This part turns on a robot's base and carries its shoulder. Datum: the waist axis, and the waist reducer's flange face (z = 0, up; x forward).

- Waist reducer below: 210 mm body entering 15 mm, twelve M10 on 231 mm.
- Its motor, above: axis 100 mm from the waist axis, flange at z = 80, pilot 110 mm, M8 on 145 mm. The gears run in oil.
- Leads rise on the waist axis through a fixed 60 mm tube.
- The base's rim, 352 mm across, ends at z = 22.
- Shoulder axis: level, at x = 160, z = 262. Reducer face 60 mm to the right: 198 mm body entering 18 mm, sixteen M10 on 219 mm. A like motor faces it, flange 41 mm further in.
- Shoulder stop: three M16 in a straight row square to the radius, 36 mm apart, the middle one at 146 mm radius, 60° below level at the rear.
- Waist stop, against the face z = 0 from below: two M12, 32 mm apart fore and aft, 144 mm to the right of the waist axis.
- Two zeroing cartridges, M8: one upright over the base's rim, 172 mm from the waist axis and 48° left of forward, seat at z = 64; one level, 152 mm above the shoulder axis, seat 38 mm in from the reducer face.
- Hose bracket on top: two M6, 44 mm apart fore and aft, 128 mm to the right of the waist axis, at z = 70.
- Tilting moment 3.3 kN m running, 14 kN m in a crash.
- 800 a year, splashed with coolant.

The part is heavily loaded but sits close to the waist axis, where mass costs little in swing. Ductile iron therefore suits it: it is stiff, tough in a crash and holds M10 and M16 threads well. Sand casting on three cores makes the oil room and hollows at this volume, and the seats are milled from four sides.

A disc 356 mm across covers the base's rim with a 3 mm gap. Below it a round boss takes the waist reducer. The oil room ends at a lip-seal seat round the tube, and the leads leave through a 63 mm bore above.

An upright joins the disc to the shoulder drum. A pocket from the motor side lightens it and leaves a web on the reducer's side.

In the drum, a 20 mm recess takes the shoulder reducer, and a 21 mm wall behind it carries the motor. Reducer and motor thus share one axis in one casting. The motor lies in an open cup. A flat pad beside the reducer takes the stop.

The model, in CadQuery:

```python
"""Column. Here z counts from the underside of the base, 258 below the brief's datum. A1 is the waist, A2 the shoulder."""

import math
import cadquery as cq

WAYS = {"+Y": (0, 1, 0), "-Y": (0, -1, 0), "+Z": (0, 0, 1), "-Z": (0, 0, -1)}
ORIGIN = (0, 0, 0)
PITCH = {3: 0.5, 4: 0.7, 5: 0.8, 6: 1, 8: 1.25, 10: 1.5, 12: 1.75, 16: 2, 20: 2.5}
CLEARANCE = {3: 3.4, 4: 4.5, 5: 5.5, 6: 6.6, 8: 9, 10: 11, 12: 13.5, 16: 18, 20: 22}
DRILL_POINT = 140
DRAFT = 2


def plane(at=ORIGIN, way="+Z"):
    return cq.Plane(tuple(at), (1, 0, 0), WAYS[way])


def place(at=ORIGIN, way="+Z", spin=0):
    return cq.Location(plane(at, way)) * cq.Location(cq.Vector(0, 0, 0), cq.Vector(0, 0, 1), spin)


def polar(r, angle):
    return r * math.cos(math.radians(angle)), r * math.sin(math.radians(angle))


def spaced(count):
    return tuple((k + 0.5) * 360 / count for k in range(count))


def ring(at, way, pcd, angles):
    return [plane(at, way).toWorldCoords((*polar(pcd / 2, a), 0)).toTuple() for a in angles]


def tapped(way, points, size, depth, through=False, pitch=None):
    return way, points, size, depth, through, None, pitch or PITCH[size]


def clear(way, points, size, depth, spot=None):
    return way, points, CLEARANCE[size], depth, True, spot, None


def stop_points(r, angle, screws, at, way):
    return [(place(at, way, angle) * cq.Location(cq.Vector(r + u, v, 0))).toTuple()[0] for u, v in screws]


def gauge_holes(at, way, wall, spot=None):
    """A gauge cartridge's thread, drilled through for its pin."""
    return [(way, [at], GAUGE_BORE, wall, True, spot, None), tapped(way, [at], GAUGE_THREAD, min(wall, 10), wall <= 10)]


def motor_ring(at, way, spin=0):
    return ring(at, way, BIG_PCD, [a + spin for a in spaced(4)])


A2_OUT = 160
A2_UP = 520
BIG_PILOT, BIG_SPIGOT, BIG_PCD, BIG_SCREW = 110, 8, 145, 8
RV1_BODY_D, RV1_BACK, RV1_CASE_PCD, RV1_CASE_COUNT, RV1_CASE_SCREW = 210, 58, 231, 12, 10
RV2_BODY_D, RV2_CASE_PCD, RV2_CASE_COUNT, RV2_CASE_SCREW = 198, 219, 16, 10
A1_MODULE, A1_PINION_TEETH, A1_WHEEL_TEETH = 2, 24, 76
TUBE_D, TUBE_SEAL_OUTSIDE, TUBE_SEAL_WIDTH = 60, 75, 8
PLUG, PLUG_PITCH = 8, 1  # DIN 906 oil plugs
# the middle of a stop bar lies at r and angle about the joint's axis
A1_STOP_R, A1_STOP_ANGLE, A1_STOP_SCREW, A1_STOP_SCREWS = 144, 90, 12, [(0, -16), (0, 16)]
A2_STOP_R, A2_STOP_ANGLE, A2_STOP_WIDTH, A2_STOP_SCREW, A2_STOP_SCREWS = 146, 240, 45, 16, [(0, -36), (0, 0), (0, 36)]
GAUGE_THREAD = 8
GAUGE_BORE = 6.8
MAIN_GAUGE = 40
GAUGE_GAP = 2
GAUGE_EAR, GAUGE_ROOM = 24, 38
BASE_H = 280
DRUM_TOP_R = 176
DRUM_WALL = 8
A1_FACE = 200
GRIP_D = TUBE_D + 3
COLUMN_FACE = A1_FACE + RV1_BACK
CHAMBER_TOP = 312
COLUMN_PAD = 338
A1_MOTOR_ANGLE = 160
A1_MOTOR = (*polar(A1_MODULE * (A1_PINION_TEETH + A1_WHEEL_TEETH) / 2, A1_MOTOR_ANGLE), COLUMN_PAD)
DISC = [(0, 283), (178, 283), (177, 308, 14), (150, 322, 30), (0, 328)]
DISC_RECESS = [(128, 283), (168, 283), (166, 300, 6), (146, 310, 10), (128, 310, 6)]
UPRIGHT = [(305, 28, 170, -72, 98, 3, 0), (350, 36, 186, -52, 80, 3.5, 0), (400, 42, 216, -45, 64, 4, 0), (460, 46, 254, -42, 57, 4, 0), (520, 50, 268, -42, 55, 4, 0)]
A2_FACE, A2_RECESS, A2_WALL, CUP_RIM = -60, 20, 21, 67
A2_SEAT = A2_FACE + A2_RECESS + A2_WALL
SHOULDER = [(0, A2_FACE), (123, A2_FACE), (124, -20, 2), (130, -17, 3), (131, 0), (126, CUP_RIM, 6), (0, CUP_RIM)]
SHOULDER_CUP = [(0, A2_SEAT + 2), (114, A2_SEAT + 2, 10), (117, CUP_RIM + 1), (0, CUP_RIM + 1)]
MOTOR_PAD = [(-4, 76), (-136, 124), (-184, -7), (-60, -86), (-26, -86), (-24, 10)]
UPRIGHT_POCKET = [(58, 336), (164, 336), (180, 380), (118, 388), (60, 428)]
A2_CENTRE = (A2_OUT, A2_FACE, A2_UP)
A2_LUG_Y = A2_FACE - 4
A2_STOP_PAD = 108
A1_STOP_PAD = (46, 62)
A1_GAUGE_ANGLE, A2_GAUGE_R = 48, 152
A1_GAUGE = (*polar(DRUM_TOP_R - DRUM_WALL / 2, A1_GAUGE_ANGLE), BASE_H + GAUGE_GAP + MAIN_GAUGE)
A2_GAUGE = (A2_OUT, A2_LUG_Y + GAUGE_GAP + MAIN_GAUGE, A2_UP + A2_GAUGE_R)
BRACKET_Z, BRACKET_SCREWS = 328, [(-22, -128), (22, -128)]
# at, way, diameter, depth, lead-in
COLUMN_BORES = [((0, 0, COLUMN_FACE), "-Z", RV1_BODY_D, 18, 1), ((0, 0, COLUMN_FACE + 18), "-Z", 186, CHAMBER_TOP - COLUMN_FACE - 18, 0),
                ((0, 0, CHAMBER_TOP), "-Z", TUBE_SEAL_OUTSIDE, TUBE_SEAL_WIDTH, 0.8), ((0, 0, CHAMBER_TOP + TUBE_SEAL_WIDTH), "-Z", GRIP_D, 26, 0),
                (A1_MOTOR, "+Z", BIG_PILOT, BIG_SPIGOT + 1, 1), ((*A1_MOTOR[:2], COLUMN_PAD - BIG_SPIGOT - 1), "+Z", 56, 44, 0),
                (A2_CENTRE, "-Y", RV2_BODY_D, A2_RECESS, 1), ((A2_OUT, A2_SEAT + 2, A2_UP), "+Y", 190, 2, 0), ((A2_OUT, A2_SEAT, A2_UP), "+Y", BIG_PILOT, A2_WALL, 1)]
A1_PLUG = tapped("+Z", [(-40, -68, COLUMN_PAD)], PLUG, COLUMN_PAD - CHAMBER_TOP, True, PLUG_PITCH)
A2_PLUGS = tapped("+Y", ring((A2_OUT, A2_SEAT, A2_UP), "+Y", 164, (90, 270)), PLUG, A2_WALL, True, PLUG_PITCH)
COLUMN_TOOLING = clear("+Z", ring((0, 0, 324), "+Z", 276, (85, 110, 225, 310)), 8, 15)  # for the fixture, then plugged
COLUMN_HOLES = [tapped("-Z", ring((0, 0, COLUMN_FACE), "-Z", RV1_CASE_PCD, spaced(RV1_CASE_COUNT)), RV1_CASE_SCREW, 20),
                tapped("+Z", motor_ring(A1_MOTOR, "+Z", A1_MOTOR_ANGLE), BIG_SCREW, 14),
                tapped("-Y", ring(A2_CENTRE, "-Y", RV2_CASE_PCD, spaced(RV2_CASE_COUNT)), RV2_CASE_SCREW, 20),
                tapped("+Y", motor_ring((A2_OUT, A2_SEAT, A2_UP), "+Y"), BIG_SCREW, 13),
                tapped("-Z", stop_points(A1_STOP_R, A1_STOP_ANGLE, A1_STOP_SCREWS, (0, 0, COLUMN_FACE), "-Z"), A1_STOP_SCREW, 24),
                tapped("-Y", stop_points(A2_STOP_R, A2_STOP_ANGLE, A2_STOP_SCREWS, A2_CENTRE, "-Y"), A2_STOP_SCREW, 26),
                *gauge_holes(A1_GAUGE, "+Z", A1_GAUGE[2] - DISC[0][1]), *gauge_holes(A2_GAUGE, "+Y", A2_GAUGE[1] - A2_FACE, (GAUGE_ROOM, -A2_GAUGE[1])),
                tapped("+Z", [(*p, BRACKET_Z) for p in BRACKET_SCREWS], 6, 12), A1_PLUG, A2_PLUGS]


def outline_at(x, y0, y1, z0, z1, n, mid, slope):
    """The outline across X at x: y0 to y1 wide at height mid, z0 to z1 high. n: 2 an ellipse, 3 full, 6 nearly square. Both halves lean in from mid by slope, the draft."""
    y, half, edges = (y0 + y1) / 2, (y1 - y0) / 2, []
    for high, power in zip((z1 - mid, z0 - mid), n):
        lean = min(slope * abs(high), 0.6 * half)
        turns = [k * math.pi / 400 for k in range(401)]
        rise = [abs(math.sin(t)) ** (2 / power) if 0 < k < 400 else 0 for k, t in enumerate(turns)]
        fine = [cq.Vector(x, y + (half - lean * r) * math.copysign(abs(math.cos(t)) ** (2 / power), math.cos(t)), mid + high * r) for t, r in zip(turns, rise)]
        run = [0]
        for a, b in zip(fine, fine[1:]):
            run.append(run[-1] + (b - a).Length)
        points = [fine[0]]
        for k in range(1, 12):
            s = run[-1] * k / 12
            i = sum(length <= s for length in run) - 1
            points.append(fine[i] + (fine[i + 1] - fine[i]) * ((s - run[i]) / (run[i + 1] - run[i])))
        points.append(fine[-1])
        ways = [cq.Vector(0, -lean, way * high).normalized() * (run[-1] / 12) for way in (1, -1)]
        edges.append(cq.Edge.makeSpline(points, tangents=ways, parameters=list(range(13)), scale=False))
    return cq.Wire.assembleEdges(edges)


def even(rows):
    """Rows at even steps, on curves that pass through the given ones and never overshoot them: a loft through uneven sections bulges."""
    flat = [(*r[:5], r[5], r[5], r[6]) for r in rows]
    steps = [math.hypot(b[0] - a[0], max(abs(v - u) for u, v in zip(a[1:5], b[1:5]))) for a, b in zip(flat, flat[1:])]
    rates = [[(v - u) / h for u, v in zip(a, b)] for a, b, h in zip(flat, flat[1:], steps)]
    slopes = [rates[0], *([2 * p * q / (p + q) if p * q > 0 else 0 for p, q in zip(a, b)] for a, b in zip(rates, rates[1:])), rates[-1]]
    out, count = [], min(max(round(sum(steps) / 15), 20), 40)
    for i in range(count):
        s, k = i * sum(steps) / (count - 1), 0
        while k < len(steps) - 1 and s > steps[k]:
            s, k = s - steps[k], k + 1
        t, h = s / steps[k], steps[k]
        r = [(1 + 2 * t) * (1 - t) ** 2 * a + t * (1 - t) ** 2 * h * p + t * t * (3 - 2 * t) * b + t * t * (t - 1) * h * q for a, b, p, q in zip(flat[k], flat[k + 1], slopes[k], slopes[k + 1])]
        out.append((*r[:5], (r[5], r[6]), r[7]))
    return out


def body(rows, at):
    """A smooth solid along X through rows (x, y0, y1, z0, z1, n, mid), with draft from mid. at: where X, Y and Z lie."""
    rows = even(rows)
    near = [(rows[max(k - 1, 0)], rows[min(k + 1, len(rows) - 1)]) for k in range(len(rows))]
    steep = [min(math.hypot(1, max(abs(b[1] - a[1]), abs(b[2] - a[2])) / (b[0] - a[0])), 4) for a, b in near]
    outlines = [outline_at(*r, math.tan(math.radians(1.5)) * s).moved(cq.Location(at)) for r, s in zip(rows, steep)]
    return cq.Workplane(obj=cq.Solid.makeLoft(outlines))


UPWARD_Y = cq.Plane(ORIGIN, (0, 0, 1), (0, 1, 0))  # rows run up, parted square to y


def rounded(points, radius=0):
    """A sketch through the corners (u, v) or (u, v, radius)."""
    corners = [p[:2] for p in points]
    sketch = cq.Sketch().polygon([*corners, corners[0]])
    for u, v, r in [(*p, radius)[:3] for p in points]:
        if r:
            sketch = sketch.vertices(cq.selectors.NearestToPointSelector((u, v, 0))).fillet(r).reset()
    return sketch


def revolved(profile, at=ORIGIN, way="+Z"):
    """The profile (r, z) or (r, z, radius) turned about way."""
    on = plane(at, way)
    return cq.Workplane(cq.Plane(on.origin, on.xDir, on.yDir * -1)).placeSketch(rounded(profile)).revolve(360, (0, 0, 0), (0, 1, 0))


def pad(at, way, width, length, radius, height, spin=0, draft=DRAFT):
    """An oblong pad with its top at the point, wider toward its root."""
    grow = height * math.tan(math.radians(draft))
    root = cq.Sketch().rect(width + 2 * grow, length + 2 * grow).vertices().fillet(radius + grow).reset()
    top = cq.Sketch().rect(width, length).vertices().fillet(radius).reset()
    return cq.Workplane(cq.Plane(place(at, way, spin))).placeSketch(root.moved(cq.Location(cq.Vector(0, 0, -height))), top).loft()


def drilled(*sets):
    """What drills, taps and counterbores take away."""
    out = []
    for way, points, d, depth, through, spot, pitch in sets:
        r = d / 2
        # diameter and full depth of the drill that goes before a tap
        drill, deep = (round(d - pitch + 0.01, 1), depth + 2 * pitch) if pitch else (d, depth)
        mouth = [(0, spot[1] + 1), (spot[0] / 2, spot[1] + 1), (spot[0] / 2, 0), (r, 0)] if spot else [(0, 0.5), (r, 0.5)]
        tip = deep + drill / 2 / math.tan(math.radians(DRILL_POINT / 2))
        end = [(r, -depth - 0.5), (0, -depth - 0.5)] if through else [(r, -depth), (drill / 2, -depth), (drill / 2, -deep), (0, -tip)]
        tool = revolved(mouth + end).val()
        out += [tool.moved(place(p, way)) for p in points]
    return cq.Workplane().newObject(out)


def bored(at, way, d, depth, lead):
    """A seat with its lead-in."""
    r = d / 2
    mouth = [(r + lead, 0.5), (r + lead, 0), (r, -lead)] if lead else [(r, 0.5)]
    return revolved([(0, 0.5), *mouth, (r, -depth), (0, -depth)], at, way)


def column_skin():
    shoulder = (A2_OUT, 0, A2_UP)
    return (
        revolved(DISC)
        .union(body(UPRIGHT, UPWARD_Y))
        .union(revolved(SHOULDER, shoulder, "+Y"))
        .union(cq.Workplane("XY", origin=(0, 0, COLUMN_PAD)).placeSketch(rounded(MOTOR_PAD, 14)).extrude(-36))
        .union(revolved([(0, 320), (48, 320), (44, 332, 3), (0, 334)]))  # collar round the cable tube
        .union(pad((0, -122, BRACKET_Z), "+Z", 76, 44, 10, 24))
        .union(pad((*polar(178, A1_GAUGE_ANGLE), A1_GAUGE[2]), "+Z", 60, 28, 12, 32, spin=A1_GAUGE_ANGLE))  # lug of the A1 gauge
        .union(pad(ring(A2_CENTRE, "-Y", 2 * A2_STOP_R - 6, [A2_STOP_ANGLE])[0], "-Y", A2_STOP_WIDTH + 6, A2_STOP_PAD, 12, -A2_FACE, A2_STOP_ANGLE))
        .union(pad((A2_OUT, A2_FACE, A2_GAUGE[2] - 16), "-Y", GAUGE_EAR, GAUGE_EAR + 32, 11, -A2_FACE))
        .cut(revolved(SHOULDER_CUP, shoulder, "+Y"))
    )


def column_pocket():
    """Lightens the upright from the far side"""
    return cq.Workplane("XZ", origin=(0, -26, 0)).placeSketch(rounded(UPRIGHT_POCKET, 9)).extrude(-130)


def column_casting():
    return (
        column_skin()
        .cut(revolved(DISC_RECESS))
        .union(cq.Workplane("XY", origin=(0, 0, COLUMN_FACE)).circle(DISC_RECESS[0][0]).extrude(CHAMBER_TOP - COLUMN_FACE))  # seat of the A1 reducer
        .union(cq.Workplane("XY", origin=(*A1_MOTOR[:2], 274)).circle(76 / 2).extrude(CHAMBER_TOP - 274))  # sump of the pinion
        .union(pad(ring((0, 0, COLUMN_FACE), "-Z", 2 * A1_STOP_R - 12, [A1_STOP_ANGLE])[0], "-Z", *A1_STOP_PAD, 10, CHAMBER_TOP - COLUMN_FACE, A1_STOP_ANGLE, 0.5))
        .cut(column_pocket())
    )


part = column_casting()
for bore in COLUMN_BORES:
    part = part.cut(bored(*bore))
part = part.cut(drilled(*COLUMN_HOLES, COLUMN_TOOLING))

result = part
```
